This part bolts a swivel caster to a cart and forms the fixed upper track of its swivel. Heights count down from the flat mounting face, and nothing may stand above it. The cart's pad is 120 x 110 mm, with M10 bolts on 76.2 x 76.2, 85 x 72 or 92.1 x 66.7 mm centres. Underneath run 24 balls of 8 mm, centred 10.7 mm down at 32 mm radius. A central 14 mm kingpin has a head 23 mm across and 3.5 mm high, and clamps a 21 mm shim whose top is 13.5 mm down. A rubber seal slides on the underside near 42 mm radius. The balls press up with 4.3 kN at a kerb, mostly on one side. It works outdoors; 100,000 are needed a year, from strip no thicker than 6 mm.

One 5.5 mm S235 pressing does both jobs. It is blanked, formed and pierced, then case-hardened so that the balls do not dent it, and zinc plated against rain.

The centre is sunk 8 mm. That puts the 3.5 mm kingpin head 4.5 mm below the mounting face and brings the underside to the shim at 13.5 mm. Round it, a raised bead forms the ball track underneath, with a 4.2 mm radius for balls of 4 mm radius. The bead's top stays about 1.2 mm below the mounting face.

Each kidney slot follows an arc through one corner of all three bolt patterns. At 11 mm wide it passes an M10 bolt. The slots start 48.4 mm from the centre, outside the last bend at 44.5 mm, so bolts clamp on flat metal. The 114 x 102 mm outline fits the pad, and its clipped corners are rounded.

The model, in FreeCAD:

```python
"""Top plate."""

import FreeCAD as App
import Part
from FreeCAD import Vector
from math import asin, atan2, cos, dist, sin

HEIGHT = 144
PLATE_L, PLATE_W, PLATE_T, CORNER, CORNER_R, RECESS = 114, 102, 5.5, 5, 6, 8
SLOT_W, DIE_ROLL = 11, 0.7  # slots for M10 or 3/8 inch bolts; the cut edges are rounded on top
BOLT_PATTERNS = [(76.2, 76.2), (85, 72), (92.1, 66.7)]  # 4 x 4.5 inch caster plate: 3 x 3 inch, metric, 3-5/8 x 2-5/8 inch
UPPER_D = 8
UPPER_R = 32
UPPER_Z = -10.7
TRACK_EASE, BALL_PLAY = 0.2, 0.02  # the tracks are a little flatter than their balls
PIN_HOLE = 14.2
UPPER_TRACK = UPPER_D / 2 + TRACK_EASE
TRACK_SHIFT = TRACK_EASE - BALL_PLAY
PLATE_FORM = [(0, -RECESS, 0), (12.5, 2 - RECESS, 2), (22, -11, -7.5), (25, -2, 1.5),
              (UPPER_R, UPPER_Z - TRACK_SHIFT, -UPPER_TRACK - PLATE_T), (38, -1.4, 1.5), (44.5, -7, -7), (PLATE_L, 0, 0)]


def pressed_face(form, depth):
    """A line through the bends of a pressing, at this depth under its top face."""
    def on_bend(bend, slope):
        r, z, radius = bend
        return Vector(r + (radius + depth) * sin(slope), 0, z - (radius + depth) * cos(slope))

    slopes = [atan2(b[1] - a[1], b[0] - a[0]) - asin((b[2] - a[2]) / dist(a[:2], b[:2]))
              for a, b in zip(form, form[1:])]
    points = []
    for k, (a, b) in enumerate(zip(form, form[1:])):
        if k:
            points.append(on_bend(a, (slopes[k - 1] + slopes[k]) / 2))  # middle of the bend
        points += [on_bend(a, slopes[k]), on_bend(b, slopes[k])]
    return points


def draw_face(points):
    """Draw lines and bends in turn, from the first point on."""
    edges = [Part.LineSegment(points[0], points[1]).toShape()]
    for bend_start, middle, bend_end, line_end in zip(points[1::3], points[2::3], points[3::3], points[4::3]):
        edges.append(Part.Arc(bend_start, middle, bend_end).toShape())
        edges.append(Part.LineSegment(bend_end, line_end).toShape())
    return edges


def pressed_disc(form, thickness):
    """A round pressing before it is trimmed and pierced."""
    top, under = pressed_face(form, 0), pressed_face(form, thickness)
    edges = draw_face(top)
    edges.append(Part.LineSegment(top[-1], under[-1]).toShape())
    edges += draw_face(under[::-1])
    edges.append(Part.LineSegment(under[0], top[0]).toShape())
    return Part.Face(Part.Wire(edges)).revolve(Vector(0, 0, 0), Vector(0, 0, 1), 360)


def plate_slots():
    """Four kidney slots, each through the bolt centres of all three patterns."""
    bolts = [Vector(x / 2, y / 2, -HEIGHT) for x, y in BOLT_PATTERNS]
    path = Part.Arc(*bolts).toShape()
    center = path.Curve.Center
    outer = [p + (p - center).normalize() * (SLOT_W / 2) for p in bolts]
    inner = [p - (p - center).normalize() * (SLOT_W / 2) for p in bolts]
    start = bolts[0] - path.tangentAt(path.FirstParameter) * (SLOT_W / 2)
    end = bolts[2] + path.tangentAt(path.LastParameter) * (SLOT_W / 2)
    wire = Part.Wire([
        Part.Arc(outer[0], outer[1], outer[2]).toShape(),
        Part.Arc(outer[2], end, inner[2]).toShape(),
        Part.Arc(inner[2], inner[1], inner[0]).toShape(),
        Part.Arc(inner[0], start, outer[0]).toShape(),
    ])
    slot = Part.Face(wire).extrude(Vector(0, 0, 2 * HEIGHT))
    mirrored = slot.mirror(Vector(0, 0, 0), Vector(0, 1, 0))
    pair = [slot, mirrored]
    return pair + [s.mirror(Vector(0, 0, 0), Vector(1, 0, 0)) for s in pair]


def upright_edges(shape):
    """The edges that run along Z."""
    return [e for e in shape.Edges if abs(e.tangentAt(e.FirstParameter).z) > 0.999]


outline = Part.makeBox(PLATE_L, PLATE_W, 2 * HEIGHT, Vector(-PLATE_L / 2, -PLATE_W / 2, -HEIGHT))
outline = outline.makeChamfer(CORNER, upright_edges(outline))
outline = outline.makeFillet(CORNER_R, upright_edges(outline))
pin_hole = Part.makeCylinder(PIN_HOLE / 2, 2 * HEIGHT, Vector(0, 0, -HEIGHT))

plate = pressed_disc(PLATE_FORM, PLATE_T).common(outline)
for slot in plate_slots():
    plate = plate.cut(slot)
plate = plate.cut(pin_hole)

# round the outline and the slots, but not the bend around the middle
top_face = max(plate.Faces, key=lambda face: face.CenterOfMass.z)
result = plate.makeFillet(DIE_ROLL, [e for e in top_face.Edges if e.CenterOfMass.Length > PIN_HOLE])
Part.show(result)
```
